- Each leg of a scrubber's tubular handle is clamped to the body by two M8 bolts that pass across it. Without support inside, they would flatten the tube.
- The tube is 28 mm outside and 25 mm inside, straight for 198 mm from its open lower end. Tube and bolts are stainless steel.
- Bolt centres: 50 and 135 mm from that end, both in one plane.
- Clamping force about 10 kN a bolt.
- The open end is in sight and near hands, so it should be closed and free of sharp edges.
- Pushed in by hand at assembly, before the bolts.
- Wet surroundings. 400 a year.

A solid bar is the simplest thing that can't be crushed. I turn it from 6061-T6 and anodise it; in steel it would weigh almost three times as much and need better protection from the wet. Against the stainless tube and bolts, wet aluminium corrodes wherever the anodising is scratched, so the shank and its cross holes are greased before the core goes in.

The shank is 24.6 mm across. Its 0.4 mm of play lets it slide in by hand, and the tube needs to give only that much before it rests on the core.

One long core does the work of two short spacers and keeps both holes in line. It reaches 155 mm into the tube, 20 mm past the upper bolt. The two 8.5 mm cross holes are drilled in a jig at 50 and 135 mm from the head.

That head is 28 mm across, flush with the tube, and 4 mm thick with a bevelled rim. It stops the core at the right depth, so the holes meet the tube's, and it closes the end.

The model, in FreeCAD:

```python
"""Handle core, drawn head up: z = 0 is the tube's open lower end, and the shank runs into the tube towards -z."""

import FreeCAD as App
import Part
from FreeCAD import Vector

HANDLE_D = 28
HANDLE_HOLES = (50, 135)
CORE_D, CORE_L = 24.6, 155  # a bar in each leg keeps the bolts from crushing the tube


def turned(profile):
    """A profile revolved about z."""
    points = [Vector(x, 0, z) for x, z in profile]
    face = Part.Face(Part.makePolygon(points + points[:1]))
    return face.revolve(Vector(0, 0, 0), Vector(0, 0, 1), 360)


HANDLE_CORE = [(0, -CORE_L), (CORE_D / 2 - 1, -CORE_L), (CORE_D / 2, 1 - CORE_L), (CORE_D / 2, 0), (HANDLE_D / 2, 0), (HANDLE_D / 2, 1), (HANDLE_D / 2 - 1.5, 2.5), (8, 4), (0, 4)]
CORE_HOLES = [Part.makeCylinder(4.25, HANDLE_D, Vector(-HANDLE_D / 2, 0, -distance), Vector(1, 0, 0)) for distance in HANDLE_HOLES]

core = turned(HANDLE_CORE).cut(CORE_HOLES)

result = core
Part.show(result)
```
